- A ramp on a launch platform tips by 25° about this shaft, a few times a day.
- Datum: the platform's centreline. Two plastic bushes on the carriage, bore 40 mm, are centred at ±100 mm. Two lugs under the ramp, 30 mm thick with 40 mm bores, are centred at ±270 mm.
- The lugs are fixed to the shaft with set screws. The shaft turns in the bushes. Two set rings, 18 mm wide, clamp on it just outboard of them.
- It is pushed in from one side through all four bores, with the ramp in place.
- Worst load: 2,600 N down on one lug, in a hard off-centre landing.
- Room: up to ±370 mm sideways.
- Sea water, no seals, little care.
- 5 a year.

The lug loads the shaft 170 mm outboard of its bush, so bending decides: 2,600 N × 170 mm = 442 N m. Stainless tube 40 × 5 mm has a section modulus of 4,140 mm³ once ground, which gives 107 MPa, about half of what 316 yields at. Solid bar would weigh 6.8 kg; the tube weighs 2.9 kg.

The outside is ground to 39.7 mm. That leaves 0.3 mm in the 40 mm bores, enough to pass four of them on welded frames, and gives the unsealed bushes a smooth face to run on. Both ends have a 2 mm chamfer, so that the shaft finds its way from bore to bore. It is 690 mm long and stands 60 mm proud of each lug. There is no shoulder or groove, since set rings and set screws hold it.

CAD program (CadQuery, mm):

```python
"""Hinge shaft."""

import cadquery as cq

SHAFT_W, SHAFT_WALL = 40, 5
SHAFT_L, SHAFT_D, SHAFT_LEAD = 690, 39.7, 2  # ground from the tube, for bores of 40

result = (
    cq.Workplane("XY")
    .circle(SHAFT_D / 2)
    .extrude(SHAFT_L / 2, both=True)
    .faces("<Z or >Z")
    .edges()
    .chamfer(SHAFT_LEAD)
    .cut(
        cq.Workplane("XY")
        .circle(SHAFT_W / 2 - SHAFT_WALL)
        .extrude(SHAFT_L / 2, both=True)
    )
)
```
